Design the ring that holds the inner rings of a bearing pair up on a fixed steel spigot. A turning arm hangs from this bearing, so the ring carries 33 N and 0.7 N m besides its clamping force.

Heights are from the pair's lower face, on the joint's axis:
- The bearing's bore is 63.5 mm. Its inner ring reaches out to 34.3 mm radius, and the turning outer ring starts just beyond.
- The spigot is Ø63.49 with a Ø44 bore and ends 1.7 mm above the datum. It has eight M3 threads at 27 mm radius.
- A 0.7 mm shim, ground to suit each measured bearing pair, lies between the spigot's end and your ring. With the ring touching the bearing, 0.02 mm must stay open there.
- A turning plate lies 4.7 mm below the datum. A turning Ø18 shaft passes through the middle.

Temperature −15 to +25 °C; three a year.

The ring has to press on the bearing before it closes on the shim, so it is stepped. The centre, out to Ø63.3, rises 0.98 mm into the bearing's bore: 1.7 less the 0.7 shim and the 0.02 gap. The outer step bears on the inner ring out to 33.65 mm radius and stays clear of the turning one.

The rim is 3 mm thick, which leaves 1.7 mm above the turning plate. Ordinary screw heads wouldn't fit in that gap, so eight countersunk M3 screws lie flush. At their circle the ring is 3.98 mm thick, and the 1.66 mm countersinks leave 2.3 mm beneath the heads.

Stainless 420 shrinks with the spigot, so the nip hardly changes in the cold. The ring is turned on the end of a tube, parted off, faced and drilled. Both step faces come from the same chucking.

CAD program (CadQuery, mm):

```python
"""Inner clamp ring, the way up that it is fitted; z = 0 is 36.3 mm above the bearing pair's lower face."""

import cadquery as cq

POST_D = 2.184  # 2-56 UNC, the thread of MIL-DTL-83513 jackposts
CLEAR = {POST_D: 2.35, 2.5: 2.9, 3: 3.4, 4: 4.5, 5: 5.5}
SUNK_HEAD = 2.24  # ISO 10642, in diameters
EDGE = 0.3
BEARING_RI = 31.75
BEARING_W = 6.35
BEARING_TOP = -23.6
BEARING_BOTTOM = BEARING_TOP - 2 * BEARING_W
SHOULDER = 1.9  # on one ring only
SHIM_T = 0.7
NIP = 0.02
CLAMP_GAP = SHIM_T + NIP
CORE_R = 22
SPIGOT_Z = BEARING_BOTTOM + 1.7
CLAMP_T = 3
CLAMP_Z = BEARING_BOTTOM - CLAMP_T
INNER_CLAMP = [(CORE_R, SPIGOT_Z - CLAMP_GAP), (BEARING_RI - 0.1, SPIGOT_Z - CLAMP_GAP), (BEARING_RI - 0.1, BEARING_BOTTOM),
               (BEARING_RI + SHOULDER, BEARING_BOTTOM), (BEARING_RI + SHOULDER, CLAMP_Z), (CORE_R, CLAMP_Z)]


ring = (
    cq.Workplane("XZ")
    .polyline(INNER_CLAMP)
    .close()
    .revolve(360, (0, 0, 0), (0, 1, 0))
    .faces("<Z or >Z")
    .edges()
    .chamfer(EDGE)
)
ring = (
    ring.faces("<Z")
    .workplane(origin=(0, 0, CLAMP_Z))
    .polarArray(27, 22.5, 360, 8)
    .cskHole(CLEAR[3], 3 * SUNK_HEAD, 90)
)

result = ring
```
